Upper half of the head of an air-driven welding clamp; a mirrored half closes it at the split, z = 0. x runs back from the arm shaft, y across from the piston rod's line. In mm:

- Shaft at y −38: bearing 38.1 × 12.7 from z 9.8, thrust washer against z 10.5, then an O-ring. Arm above z 27.
- A 25.4 roller, z 10.1 to 20.4, travels from x −31.5 to 40.8; crank and links swing below z 9.9.
- Stop block 8 × 16 × 30, upright edges bevelled 2, across the split, rear face at x −46.5, reached by a punch from the front.
- Cylinder face at x 125.5: a 28 gland enters 6 deep; two M8 tie rods at y ±27.8, z 27.8.
- Brackets: M10, 8 dowel, M10 at x 58.2, 76.6, 95; on top at y ±32.5, on both sides at z 35.
- At rest: 20.9 kN from roller toward +y, 16.5 kN on the bearing, or 27 kN if the other half's arm bears alone.
- Weld spatter; 2,000 a year.

The roller bears on a short line, so its track must be hardened steel. At 2,000 a year I forge the half in C45, with 4° of draft outside and 7° inside, then mill it, harden the track and grind it.

The rim is 16 mm high. A chamber 10.5 mm deep leaves a 5.5 mm floor. The track goes down to 20.6 mm, so a rib rises over it to 24.5 mm, with a crown at 26 mm where the roller works hardest. The track is 25.45 mm wide, 0.05 mm over the roller, and 6.2 mm of steel separates it from the bearing seat.

Behind the head, two rails rise to 43 mm and carry the bracket holes. The top and side holes cross inside each rail, which costs a screw part of its thread, and only one hole of each crossing pair can be used at a time. Pockets under the rails save weight.

The split face takes two dowels and six M6 threads, so no screw head shows on top.

The stop block's seat has corners of 2 mm radius, to match the block's 2 mm bevels, so the block bears flat on the front wall. Corners of 2.7 mm would foul the bevels: there the seat would be 7.965 mm long, and the block is 8 mm. The corners take a 4 mm cutter, 15.1 mm deep, and the mirrored half needs the same.

CAD program (CadQuery, mm):

```python
"""Upper housing."""

import math
import cadquery as cq

EDGE = 0.5
POINT = 140  # drill points
ARM_SEAT = 27  # from the split to the arm's inner face
SHAFT_Y = -38
CRANK = LINK = 31.75
OVER_CENTRE = 0.4
CRANK_LEAD = math.degrees(math.asin((-SHAFT_Y - LINK) / CRANK))  # the crank's angle to the rod line, locked
CLOSED_X = -CRANK * math.cos(math.radians(CRANK_LEAD)) - OVER_CENTRE  # roller pin, locked
OPEN_X = 40.8  # roller pin with the arms 97 degrees open
STOCK, DRAFT, INNER_DRAFT = 1.2, 4, 7
NOSE, NEAR, FAR = -60, -73.5, 46
NEAR_R, FAR_R, HEEL_X, HEEL_R = 32, 45, 21, 16
WAIST_X, FORGED_SIDE, FORGED_END = 38, 44.5, 129.4
RIM, RIB, CROWN = 16, 24.5, 26
RIB_HALF, RIB_NOSE, RIB_NOSE_R, RIB_GUSSET, BOSS_R = 25, -58, 24, -37, 23.5
CROWN_FROM, CROWN_TO, CROWN_WIDTH, CROWN_R, PAD_R = -50, 20, 29, 12, 19.5
RAIL_FRONT, RAIL_INNER, WEB_FRONT = 44.2, 20.7, 118.8  # at their foot
POCKET_FROM, POCKET_TO, POCKET_FLOOR, POCKET_ROOF = 48.5, 109.5, 22, 23
BLOCK_FROM, BLOCK_END, BLOCK_SIDE, BLOCK_TOP = 40, 125.5, 39.5, 43
NOTCH_HALF, NOTCH_R = 23, 3
MOUNT_FIRST, MOUNT_PITCH, MOUNT_ROW_Y, MOUNT_ROW_Z = 95, 18.4, 32.5, 35
MOUNT_BOLT, MOUNT_DOWEL = 10, 8  # tapped M10 and reamed H7
MOUNT_HOLES = [(MOUNT_FIRST - k * MOUNT_PITCH, d) for k, d in enumerate((MOUNT_BOLT, MOUNT_DOWEL, MOUNT_BOLT))]
MOUNT_DEEP_Y, MOUNT_DEEP_Z = 19, 22.5
CHAMBER = 10.5  # depth in each half
WALL, CORNER_R, SCREW_BOSS_R = 5, 6.5, 7.5  # the rim at the split
STOP_WALL_X, STOP_WALL_HALF = -47.5, 10.5
HOLLOW_FROM, HOLLOW_TO, HOLLOW_HALF = 49, 98, 18  # behind the track
PASSAGE_FROM, PASSAGE_TO, PASSAGE_HALF = 103.5, 121, 9  # between the tail screws
WING_FROM, WING_TO, WING_TOP, WING_DEEP = 18.5, 35, 19, 11.5  # pockets in the cylinder face
TRACK_WIDTH, TRACK_FLOOR, TRACK_RUNOUT = 25.45, 20.6, 0.6  # ground after hardening
TRACK_FRONT, TRACK_REAR = CLOSED_X - TRACK_RUNOUT, OPEN_X + 2.5
JOURNAL, BEARING_D, BEARING_W, SEAT_PRESS = 31.75, 38.1, 12.7, 0.02  # full-complement drawn cup B-208 in an N6 seat
BEARING_PROUD = 0.7  # the cup stands out of its seat and centres the thrust bearing
SEAT_FLOOR = CHAMBER - BEARING_PROUD + BEARING_W
SHAFT_SEAL_D, SHAFT_SEAL_W, SHAFT_EXIT = JOURNAL + 2.4, 2.1, JOURNAL + 0.4  # groove for an O-ring 31 x 1.5
DOWEL, DOWELS = 10, [(-36.5, -59), (38, 30)]
HEAD_SCREWS = [(-49, -51), (37, -28), (-20, 36.5), (25, 37)]
TAIL_SCREWS = [(108, -16), (108, 16)]
SCREW = 6
RELEASE_D = 10
STOP_T = 8
STOP_W = 16
STOP_H = 30
STOP_BEVEL = 2  # on the block's upright edges, and the radius of the seat's corners
STOP_PLAY = 0.1
ROD_END_NOSE = 15
STOP_X = CLOSED_X - ROD_END_NOSE
CAP = 76.2
PLATE_T = 9.5
TIE_D = 8
TIE_SQUARE = 55.6
GLAND_D = 28
GLAND_NOSE = 15.5
GLAND_SEAT = GLAND_D + 0.1  # in the housing, with room for a step between the halves
TAP_DRILL = {4: 3.3, 5: 4.2, 6: 5, 8: 6.8, 10: 8.5, 12: 10.8}
SCREW_TAP, SCREW_DRILL = 10, 12.5  # depths
TIE_TAP, TIE_DRILL = 14, 17


def level(z):
    """Selects the edges that lie flat at height z."""
    return cq.selectors.BoxSelector((-500, -500, z - 1e-3), (500, 500, z + 1e-3), boundingbox=True)


def nearest(*point):
    return cq.selectors.NearestToPointSelector(point)


def rounded(corners):
    """An outline through corners (x, y, radius)."""
    outline = cq.Sketch().face(cq.Wire.makePolygon([cq.Vector(x, y, 0) for x, y, _ in corners], close=True))
    for x, y, radius in corners:
        if radius:
            outline = outline.vertices(nearest(x, y, 0)).fillet(radius).reset()
    return outline


def section(points, axis="X"):
    """The half section of a round piece through points (along the axis, diameter); the axis is the plane's local x."""
    return cq.Workplane("XY" if axis == "X" else "ZX").polyline([(along, d / 2) for along, d in points]).close()


def hole(*steps, mouth=EDGE):
    """A drilled hole down from z = 0 in steps (diameter, depth), with a chamfered mouth and the drill's point."""
    d, depth = steps[-1]
    points, top = [(0, 0), (0, steps[0][0] + 2 * mouth)], mouth
    for step_d, step_depth in steps:
        points += [(-top, step_d), (-step_depth, step_d)]
        top = step_depth
    points.append((-depth - d / 2 / math.tan(math.radians(POINT / 2)), 0))
    return section(points, "Z").revolve(360, (0, 0, 0), (1, 0, 0))


def tapped(size, thread, drill):
    return hole((size, thread), (TAP_DRILL[size], drill))


def channel_corners(end, radius):
    """Round the rear of the hollow and the rod's passage, from the near side to the far."""
    far = [(end, PASSAGE_HALF, radius), (PASSAGE_FROM, PASSAGE_HALF, 6), (HOLLOW_TO, HOLLOW_HALF, 7)]
    return [(x, -y, r) for x, y, r in reversed(far)] + far


def chamber_outline():
    """The room for crank, links and rod end. It follows the rim, and goes round the stop block, the screws and the dowels."""
    nose, near, far = NOSE + WALL, NEAR + WALL, FAR - WALL
    round_dowel = [(nose, -34, 8), (-41, -48, 15), (-27.5, -52.5, 5), (-27.5, near, CORNER_R)]
    heel = [(HEEL_X - 3, near, HEEL_R - WALL), (29.5, -49, 12), (29.5, -HOLLOW_HALF, 6)]
    shoulder = [(39, HOLLOW_HALF, 10), (17.5, 31, 5), (17.5, far, CORNER_R), (nose, far, FAR_R - WALL)]
    stop_wall = rounded([(NOSE, -2 * STOP_WALL_HALF, 0), (STOP_WALL_X, -STOP_WALL_HALF, 3),
                         (STOP_WALL_X, STOP_WALL_HALF, 3), (NOSE, 2 * STOP_WALL_HALF, 0)])
    chamber = (
        rounded([*round_dowel, *heel, *channel_corners(FORGED_END + 9, 0), *shoulder])
        .face(stop_wall, mode="s")
        .push([HEAD_SCREWS[2]])
        .circle(SCREW_BOSS_R, mode="s")
        .reset()
        .clean()
    )
    x = HEAD_SCREWS[2][0]
    for corner in ((nose, -1.5 * STOP_WALL_HALF), (nose, 1.5 * STOP_WALL_HALF), (x - SCREW_BOSS_R, far), (x + SCREW_BOSS_R, far)):
        chamber = chamber.vertices(nearest(*corner, 0)).fillet(CORNER_R).reset()
    return chamber


def track_outline():
    """The roller's track, which opens into a hollow behind its last place."""
    half, front, rear = TRACK_WIDTH / 2, TRACK_FRONT, TRACK_REAR
    return (
        rounded([(front, half, 0), (front, -half, 0), (rear, -half, 4), (HOLLOW_FROM, -HOLLOW_HALF, 8),
                 *channel_corners(PASSAGE_TO, CORNER_R), (HOLLOW_FROM, HOLLOW_HALF, 8), (rear, half, 4)])
        .push([(front, 0)])
        .circle(half)
        .reset()
        .clean()
    )


def housing_skin():
    """The outside of a forged half: rim, track rib, shaft boss, and two rails joined by a web."""
    skin = cq.Workplane("XY", origin=(0, 0, -STOCK)).rect(320, 200).extrude(RIM + STOCK)

    # rib over the track, blended into the shaft boss
    rib = (
        rounded([(RIB_NOSE, -RIB_HALF, RIB_NOSE_R), (0, -RIB_HALF, 0), (0, RIB_GUSSET, 0), (145, RIB_GUSSET, 0),
                 (145, RIB_HALF, 0), (RIB_NOSE, RIB_HALF, RIB_NOSE_R)])
        .push([(0, SHAFT_Y)])
        .circle(BOSS_R)
        .reset()
        .clean()
        .vertices(cq.selectors.BoxSelector((-BOSS_R - 1, SHAFT_Y - BOSS_R, -1), (BOSS_R + 1, 0, 1)))
        .fillet(9)
        .reset()
    )
    skin = skin.union(cq.Workplane("XY", origin=(0, 0, RIM)).placeSketch(rib).extrude(RIB - RIM, taper=INNER_DRAFT))
    skin = skin.edges(level(RIB)).fillet(2.5)
    skin = skin.edges(level(RIM)).edges(nearest(40, RIB_HALF, RIM)).fillet(3)

    # low crown over the track, and the pad round the shaft
    crown = (
        cq.Sketch()
        .push([((CROWN_FROM + CROWN_TO) / 2, 0)])
        .rect(CROWN_TO - CROWN_FROM, CROWN_WIDTH)
        .reset()
        .vertices()
        .fillet(CROWN_R)
        .reset()
        .push([(0, SHAFT_Y)])
        .circle(PAD_R)
        .reset()
    )
    skin = skin.union(cq.Workplane("XY", origin=(0, 0, RIB)).placeSketch(crown).extrude(CROWN - RIB, taper=50))
    skin = skin.edges(level(CROWN)).fillet(2)

    # rails and rear web
    rails = rounded([(RAIL_FRONT, -80, 0), (155, -80, 0), (155, 80, 0), (RAIL_FRONT, 80, 0), (RAIL_FRONT, RAIL_INNER, 6),
                     (WEB_FRONT, RAIL_INNER, 5), (WEB_FRONT, -RAIL_INNER, 5), (RAIL_FRONT, -RAIL_INNER, 6)])
    skin = skin.union(
        cq.Workplane("XY", origin=(0, 0, RIM)).placeSketch(rails).extrude(BLOCK_TOP + STOCK - RIM, taper=INNER_DRAFT)
    )
    skin = skin.edges(level(RIB)).edges(nearest(WEB_FRONT, 0, RIB)).fillet(2.5)

    # drafted outline
    outline = rounded([(NOSE, NEAR, NEAR_R), (HEEL_X, NEAR, HEEL_R), (WAIST_X, -FORGED_SIDE, 4),
                       (FORGED_END, -FORGED_SIDE, 6), (FORGED_END, FAR, 6), (NOSE, FAR, FAR_R)])
    skin = skin.intersect(
        cq.Workplane("XY", origin=(0, 0, -STOCK)).placeSketch(outline).extrude(BLOCK_TOP + 3 * STOCK, taper=DRAFT)
    )
    return skin.edges(level(RIM)).edges(nearest(-10, NEAR, RIM)).fillet(2)


def side_pockets():
    """The forged pockets under the two rails, open to the split."""
    outline = (
        cq.Sketch()
        .push([((POCKET_FROM + POCKET_TO) / 2, side * (POCKET_FLOOR + 20)) for side in (-1, 1)])
        .rect(POCKET_TO - POCKET_FROM, 40)
        .reset()
        .vertices()
        .fillet(8)
        .reset()
    )
    pockets = cq.Workplane("XY", origin=(0, 0, -STOCK)).placeSketch(outline).extrude(POCKET_ROOF + STOCK, taper=INNER_DRAFT)
    return pockets.edges(level(POCKET_ROOF)).fillet(4)


def housing_half():
    """What both halves share, lying above the split."""
    half = housing_skin().cut(side_pockets())

    # split face, rail tops, cylinder face and the two side faces
    faces = rounded([(NOSE - 5, NEAR - 5, 0), (BLOCK_FROM, NEAR - 5, 0), (BLOCK_FROM, -BLOCK_SIDE, EDGE), (BLOCK_END, -BLOCK_SIDE, 0),
                     (BLOCK_END, BLOCK_SIDE, 0), (BLOCK_FROM, BLOCK_SIDE, EDGE), (BLOCK_FROM, FAR + 5, 0), (NOSE - 5, FAR + 5, 0)])
    half = half.intersect(cq.Workplane("XY").placeSketch(faces).extrude(BLOCK_TOP))
    half = half.edges(level(BLOCK_TOP)).edges("<Y or >Y").chamfer(EDGE)

    # between the rails, the web is cut down to z 38.1, level with the top of the cylinder's square end cap
    half = half.cut(
        cq.Workplane("YZ", origin=(BLOCK_END, 0, CAP / 2 + 10))
        .rect(2 * NOTCH_HALF, 20)
        .extrude(-20)
        .edges("|X")
        .fillet(NOTCH_R)
    )

    # chamber, roller track with the hollow behind it, and stop seat
    for outline, depth in ((chamber_outline(), CHAMBER), (track_outline(), TRACK_FLOOR)):
        half = half.cut(cq.Workplane("XY").placeSketch(outline).extrude(depth).faces(">Z").edges().fillet(EDGE))
    # lead-in for the roller
    lead_in = TRACK_WIDTH + 2 * EDGE
    half = half.cut(
        cq.Workplane("XY", origin=((TRACK_FRONT + HOLLOW_FROM) / 2, 0, CHAMBER))
        .slot2D(HOLLOW_FROM - TRACK_FRONT + lead_in, lead_in)
        .extrude(2 * EDGE, taper=45)
    )
    # the stop block bears on the front wall of its seat
    half = half.cut(
        cq.Workplane("XY", origin=(STOP_X - STOP_T / 2 + STOP_PLAY / 2, 0, 0))
        .rect(STOP_T + STOP_PLAY, STOP_W + 2 * STOP_PLAY)
        .extrude(STOP_H / 2 + STOP_PLAY)
        .edges("|Z")
        .fillet(STOP_BEVEL)
    )

    # two pockets in the cylinder face, which the cylinder's front plate covers
    half = half.cut(
        cq.Workplane("YZ", origin=(BLOCK_END, 0, 0))
        .pushPoints([(side * (WING_FROM + WING_TO) / 2, 0) for side in (-1, 1)])
        .rect(WING_TO - WING_FROM, 2 * WING_TOP)
        .extrude(-WING_DEEP)
        .edges("|X")
        .fillet(CORNER_R)
        .faces("<X")
        .edges()
        .fillet(EDGE)
    )

    # bearing seat, O-ring groove and shaft exit
    seat, floor = BEARING_D - SEAT_PRESS, SEAT_FLOOR
    bore = section([(CHAMBER, 0), (CHAMBER, seat + 2 * EDGE), (CHAMBER + EDGE, seat), (floor, seat), (floor, SHAFT_SEAL_D),
                    (floor + SHAFT_SEAL_W, SHAFT_SEAL_D), (floor + SHAFT_SEAL_W, SHAFT_EXIT), (ARM_SEAT, SHAFT_EXIT), (ARM_SEAT, 0)], "Z")
    half = half.cut(bore.revolve(360, (0, 0, 0), (1, 0, 0)).translate((0, SHAFT_Y, 0)))

    # half of the release hole, and half of the gland's pilot bore
    release = section([(NOSE - 1, 0), (NOSE - 1, RELEASE_D), (STOP_X - STOP_T / 2, RELEASE_D), (STOP_X - STOP_T / 2, 0)])
    half = half.cut(release.revolve(360, (0, 0, 0), (1, 0, 0)))
    pilot = BLOCK_END + PLATE_T - GLAND_NOSE - EDGE
    gland = section([(pilot, 0), (pilot, GLAND_SEAT), (BLOCK_END - EDGE, GLAND_SEAT), (BLOCK_END, GLAND_SEAT + 2 * EDGE), (BLOCK_END, 0)])
    half = half.cut(gland.revolve(360, (0, 0, 0), (1, 0, 0)))

    for side in (-1, 1):
        # Mounting holes, both ways through each rail: M10, a dowel hole and M10.
        # The screws come from the fixture and reach 16 deep, past the crossing hole; no head or nut lies in the pockets.
        for x, d in MOUNT_HOLES:
            half = half.cut(hole((d, MOUNT_DEEP_Z)).translate((x, side * MOUNT_ROW_Y, BLOCK_TOP)))
            half = half.cut(
                hole((d, MOUNT_DEEP_Y))
                .rotate((0, 0, 0), (1, 0, 0), -90 * side)
                .translate((x, side * BLOCK_SIDE, MOUNT_ROW_Z))
            )
        # tie rod threads
        half = half.cut(
            tapped(TIE_D, TIE_TAP, TIE_DRILL)
            .rotate((0, 0, 0), (0, 1, 0), 90)
            .translate((BLOCK_END, side * TIE_SQUARE / 2, TIE_SQUARE / 2))
        )
    return half


def on_split(tool, x, y):
    """A hole drilled up from the split at (x, y)."""
    return tool.rotate((0, 0, 0), (1, 0, 0), 180).translate((x, y, 0))


housing = housing_half()
for x, y in DOWELS:
    housing = housing.cut(on_split(hole((DOWEL + SEAT_PRESS, RIM + 2)), x, y))
for x, y in HEAD_SCREWS + TAIL_SCREWS:
    housing = housing.cut(on_split(tapped(SCREW, SCREW_TAP, SCREW_DRILL), x, y))

result = housing
```
